The outside of a servo motor can get hot enough to burn a hand, and people working on the machine have to be warned.

- The sign goes on the motor's painted top, on a flat area 112 mm wide and 60 mm long.
- It should be recognised as a warning sign from 1 m. Take the sign's height as at least a fortieth of the viewing distance.
- It must stay on at 110 °C, with splashes of oil and water and the odd wipe with a rag.
- 3,000 a year.

A warning sign is a yellow triangle with a black band round its edge and a black symbol, and 1 m divided by 40 asks for 25 mm of height. An equilateral triangle with 30 mm sides is 26 mm high, and 25.5 mm once its corners are rounded, so it is just large enough and leaves most of the flat area free.

The corners have a radius of 0.5 mm, because a sharp point is where a rag first lifts a label. The material is self-adhesive polyester film, 0.2 mm thick. PET keeps its shape at 110 °C and stands up to oil. The adhesive has to do the same, so it must be an acrylic one that its maker rates for at least 110 °C and for oil on painted metal; a rubber-based one would soften and let go. A steel-rule die cuts it from the sheet, and the outline needs nothing finer.

A blank yellow triangle would not tell anyone that the motor is hot. So the label is printed in black with the band and the hot-surface symbol of ISO 7010 W017, scaled to the 30 mm triangle. The print lies under a clear polyester top layer, so that oil and rags can't wear it off. The top layer is part of the 0.2 mm. The band is printed 1 mm past the cut, so that no yellow edge shows where the die sits a little off.

The model, in FreeCAD, has only the film and its outline. The print isn't drawn, so the artwork of W017 has to go to the printer with it:

```python
"""Warning label: yellow film, printed in black with the band and hot-surface symbol of ISO 7010 W017."""

from math import cos, radians, sin, sqrt

import FreeCAD as App
import Part
from FreeCAD import Vector

WARNING_SIDE = 30
FILM_T = 0.2  # with the clear layer over the print


def polar(radius, angle):
    return Vector(radius * cos(radians(angle)), radius * sin(radians(angle)), 0)


def circle_of(diameter, count, start=0):
    return [polar(diameter / 2, start + k * 360 / count) for k in range(count)]


WARNING_CORNERS = circle_of(2 * WARNING_SIDE / sqrt(3), 3, -90)

profile = Part.Face(Part.makePolygon(WARNING_CORNERS + WARNING_CORNERS[:1]))
label = profile.extrude(Vector(0, 0, FILM_T))
upright_edges = [e for e in label.Edges if e.BoundBox.ZLength > FILM_T / 2]
label = label.makeFillet(0.5, upright_edges)

result = label
Part.show(result)
```
